In a robot joint, a circuit board is pushed down blind onto the motor's plug. Something must hold that plug upright and at its height, and let it go for service.

- The plug is 11.6 × 5.2 mm and stands in a 13.2 × 6.2 mm opening of an aluminium plate. Its centre is 27.5 mm from the joint's axis, long side tangential.
- A groove runs round the plug, 0.6 mm deep and 1.1 mm high, starting at the plate's face.
- The plate can be tapped M2 on either side of the opening.
- A brake of 23 mm radius is lowered past later. The outer wall is at 32.5 mm radius.
- Allow 40 N on the plug, both ways, as the board goes on or comes off.
- 1,500 a year.

The groove asks for a thin, flat piece that slides in from the side: a fork of 1 mm sheet in a 1.1 mm groove. Its slot is 10.6 mm wide and reaches 0.5 mm into the plug on three sides, with 0.1 mm of play. The slot's mouth is chamfered to find the groove.

Two M2 holes, 30 mm from the axis and 19.5 mm apart, hold it down. When the board is pulled off, each arm lifts with 20 N about 4.2 mm from its screw. With 4.8 mm of metal beside the hole that is 84 N mm / 0.8 mm³ = 105 MPa, half of what stainless 304 bears. Aluminium or plastic this thin would bend more.

The bridge behind the slot is 1.8 mm wide and ends 23.6 mm from the axis, so the brake passes with 0.6 mm to spare. The outline is cut by laser and tumbled, so no burr can cut a lead.

CAD program (build123d, mm):

```python
"""Plug fork."""

import math
from build123d import *

BODY_D = 70
LEAD_IN = 0.5  # chamfer at the slot's mouth
SEAM = 0.1  # margin for picking out the slot's corners
M2_CLEAR = 2.2


def polar(radius, angle):
    return radius * math.cos(math.radians(angle)), radius * math.sin(math.radians(angle))


PHASE_ANGLE = 180
CASE_WAY_R = 27.5
MOTOR_PLACE = (-CASE_WAY_R, 0)
MR30 = (11.6, 5.2, 6, 3.5)
PLUG_WAIST = 0.6
PLUG_PLAY = 0.1
FORK_T, FORK_EYE, FORK_BRIDGE, FORK_PCD = 1, 4.4, 1.8, 60
FORK_ANGLES = [PHASE_ANGLE - 19, PHASE_ANGLE + 19]
FORK_SLOT, FORK_THROAT = MR30[0] - 2 * (PLUG_WAIST - PLUG_PLAY), MOTOR_PLACE[0] + MR30[1] / 2 - PLUG_WAIST + PLUG_PLAY


def rear(pcd, angles, z):
    """Places on a face that looks toward +z, away from the plate."""
    return [Location((*polar(pcd / 2, a), z)) for a in angles]


def fork_outline():
    """Two arms with an eye each, and the bridge between them; the slot opens outward."""
    x, y = polar(FORK_PCD / 2, FORK_ANGLES[0])
    tip, back = x - FORK_EYE / 2, FORK_THROAT + FORK_BRIDGE
    with BuildSketch() as sketch:
        with Locations(((tip + back) / 2, 0)):
            RectangleRounded(back - tip, 2 * y + FORK_EYE, FORK_EYE / 2)
        with Locations((FORK_THROAT, 0)):
            Rectangle(BODY_D, FORK_SLOT, align=(Align.MAX, Align.CENTER), mode=Mode.SUBTRACT)
        chamfer([v for v in sketch.vertices().group_by(Axis.X)[0] if abs(v.Y) < FORK_SLOT / 2 + SEAM], LEAD_IN)
    return sketch.sketch


with BuildPart() as fork:
    extrude(fork_outline(), amount=FORK_T)
    with Locations(rear(FORK_PCD, FORK_ANGLES, FORK_T)):
        Hole(M2_CLEAR / 2)

result = fork.part
```
